200,000 control horns a year, two per airplane: one for the elevator and one for the rudder. Each turns a surface of soft foam, 3 mm thick, about a hinge moulded into the foam.

Put z = 0 on the face away from the pushrod and y = 0 above the hinge line, which lies at z -1.5. A groove along the hinge takes the first 1.0 mm of foam to either side. The pushrod is 0.7 mm steel wire on the other side of the surface. Its end is bent to lie parallel to the hinge, and it moves 3 mm each way. The surface must turn at least 15 degrees each way, by similar amounts. A stalled servo pushes the rod with up to 3.5 N, on the rudder about 35 degrees off square to the hinge. The foam must not tear out, and glue is available. Outdoor use, damp included.

A stroke of 3 mm must give over 15 degrees, so the hole may be at most 3 / sin 15 = 11.6 mm from the hinge. I set it at z -11, which is 9.5 mm below the hinge line and gives about 18 degrees on the elevator. The rudder's slanted rod gives about 23.

For similar throws the hole should be nearly under the hinge, but the foam there is grooved. So the blade passes through at y 6.3, in full foam, and leans 22 degrees forward to a hole at y 1.8.

The foot is a plate of 12 x 8 x 1.5 mm on the far face, glued down all over. It spreads the load over the foam. 3.5 N at 11 mm is 38.5 N mm. On a foot of 4 x 6.6 mm that would make 1.3 MPa at the ends, and over 2 under the rudder's slanted rod; this foam, EPP of 35 g/l, tears at about 0.4, so a stalled servo could tear the horn out. On 12 x 8 mm it makes 38.5 / 128 = 0.30 MPa on the elevator. The rudder's rod splits into 31.5 N mm square to the hinge and 22.1 along it, which makes 31.5 / 128 + 22.1 / 192 = 0.36 MPa. The foot runs from x -10 to 2 and y 1.3 to 9.3, as the rudder ends close by on the other side.

Moulded nylon is tough and wears well against wire. The blade is 1.5 mm thick and 3 mm across its slant; 3.5 N gives about 17 MPa at its foot, and 31.5 / 2.25 + 22.1 / 1.125 = 34 under the rudder's slanted rod. Damp nylon yields at about 40. A 1 mm blade would reach 65 there, and a stall would bend it for good. Both the blade and the foam come near their limits on the rudder, so a stall there still needs testing.

The blade's thickness asks two things of its neighbours: a slot for 1.5 mm in elevator and rudder, 0.5 mm wider than for a 1 mm blade, and a bent end 0.5 mm longer on both pushrods. I ask their designers for these.

CAD program (CadQuery, mm):

```python
"""Horn."""

import math
import cadquery as cq


def sin(degrees):
    return math.sin(math.radians(degrees))


def cos(degrees):
    return math.cos(math.radians(degrees))


HORN_THICK, HORN_REACH, HORN_HOLE_AFT, HORN_FOOT_AFT, HORN_WIDE = 1.5, 11, 1.8, 6.3, 3.2
HORN_FOOT = (12, 8, 1.5)  # it reaches far to one side only, as the rudder ends close by on the other
HORN_LEAN = math.degrees(math.atan2(HORN_FOOT_AFT - HORN_HOLE_AFT, HORN_REACH))
ROD_HOLE = 0.8


def make_horn():
    """Its foot lies on z = 0; the blade goes through the foam and leans toward the hinge at y = 0."""
    tip = HORN_WIDE / 2 * cos(HORN_LEAN) - 0.2
    front, back = (
        (HORN_HOLE_AFT + way * tip * cos(HORN_LEAN), -HORN_REACH - way * tip * sin(HORN_LEAN))
        for way in (-1, 1)
    )
    blade = (
        cq.Workplane("YZ")
        .moveTo(*front)
        .lineTo(HORN_FOOT_AFT - HORN_WIDE / 2, 0)
        .lineTo(HORN_FOOT_AFT + HORN_WIDE / 2, 0)
        .lineTo(*back)
        .threePointArc((HORN_HOLE_AFT - tip * sin(HORN_LEAN), -HORN_REACH - tip * cos(HORN_LEAN)), front)
        .close()
        .moveTo(HORN_HOLE_AFT, -HORN_REACH)
        .circle(ROD_HOLE / 2)
        .extrude(HORN_THICK / 2, both=True)
    )
    foot = (
        cq.Workplane("XY")
        .box(*HORN_FOOT, centered=(True, True, False))
        .edges("|Z")
        .fillet(0.6)
        .translate((-4, HORN_FOOT_AFT - 1, 0))
    )
    return blade.union(foot)


result = make_horn()
```
